- Closes the top of a robot's inner frame; the equipment case stands on it and a soil probe's guide hangs from it.
- Datum: midpoint between the two front case bolts; x right, y rearward.
- Case: M4 threads facing down at (±62, 0) and (±62, 104). Its floor is 6 mm above the frame's flanges.
- Frame flanges: below the plate, outer faces at x = ±73, with M3 threads at (±63, 66).
- Probe guide: its head lies against the underside, with 3.4 mm holes at (-37, -8), (-9, -8), (-37, 32) and (-9, 32). Once the case is on, only the plate's underside can be reached.
- A 40 × 40 mm fan under the case, centred at (6, 72.5), hangs down through the plate's plane and needs free air.
- Load: 40 N upward from the probe, whose pins are centred at (8, -26), 2 kg downward from the case.
- Damp air. 5 a year.

Everything here lies in one plane, so a flat laser-cut sheet is enough: 2 mm aluminium 5052-H32, 146 × 128 mm with 5 mm corners. The width matches the frame's outer faces. The front edge lies 6 mm ahead of the guide's front bolts.

The guide is screwed on from below, and the case later covers the top. Its four 4.2 mm holes are therefore drilled for M3 clinch nuts, which stand 1.5 mm above the sheet and fit in the space under the case floor. The probe's 40 N presses the guide's head up against the sheet. It acts ahead of the head, so the rear screws also keep the head from tipping.

Case bolts pass through 4.5 mm holes and the frame screws through 3.4 mm holes.

The fan hangs through a window of 102 × 62 mm, which leaves about 11 mm free in front and behind and more at the sides. A second window, 48 × 34 mm, takes out more metal beside the guide.

The model, in build123d:

```python
"""Top plate. The midpoint between the front case bolts is (0, -22) here; z = 0 is the underside."""

from build123d import *

SIDES = (-1, 1)  # left, right
SHEET = 2  # thickness
M3_HOLE = 3.4
M4_HOLE = 4.5
CLINCH_HOLE = 4.2
CORNER_R = 5
FRAME_X = 73
TOP_Y, TOP_WINDOWS = (-36, 92), [((0, 51), (102, 62)), ((27, -7), (48, 34))]
TOP_SCREWS = [(s * 63, 44) for s in SIDES]
CASE_BOLTS = [(x, y) for x in (-62, 62) for y in (-22, 82)]
PROBE_AT = (-20, -17, 66)
GUIDE_HEAD_AT = (-3, 7)
GUIDE_BOLT_GRID = (28, 40)
GUIDE_BOLTS = [(GUIDE_HEAD_AT[0] + x * GUIDE_BOLT_GRID[0] / 2, GUIDE_HEAD_AT[1] + y * GUIDE_BOLT_GRID[1] / 2) for x in SIDES for y in SIDES]
CUT = Mode.SUBTRACT


def holes(d, points):
    with Locations(*points):
        Circle(d / 2, mode=CUT)


def windows(places):
    for centre, size in places:
        with Locations(centre):
            RectangleRounded(*size, CORNER_R, mode=CUT)


GUIDE_NUTS = [(PROBE_AT[0] + x, PROBE_AT[1] + y) for x, y in GUIDE_BOLTS]

with BuildPart() as plate:
    with BuildSketch():
        with Locations((0, sum(TOP_Y) / 2)):
            RectangleRounded(2 * FRAME_X, TOP_Y[1] - TOP_Y[0], CORNER_R)
        holes(M4_HOLE, CASE_BOLTS)
        holes(CLINCH_HOLE, GUIDE_NUTS)
        holes(M3_HOLE, TOP_SCREWS)
        windows(TOP_WINDOWS)
    extrude(amount=SHEET)

result = plate.part
```
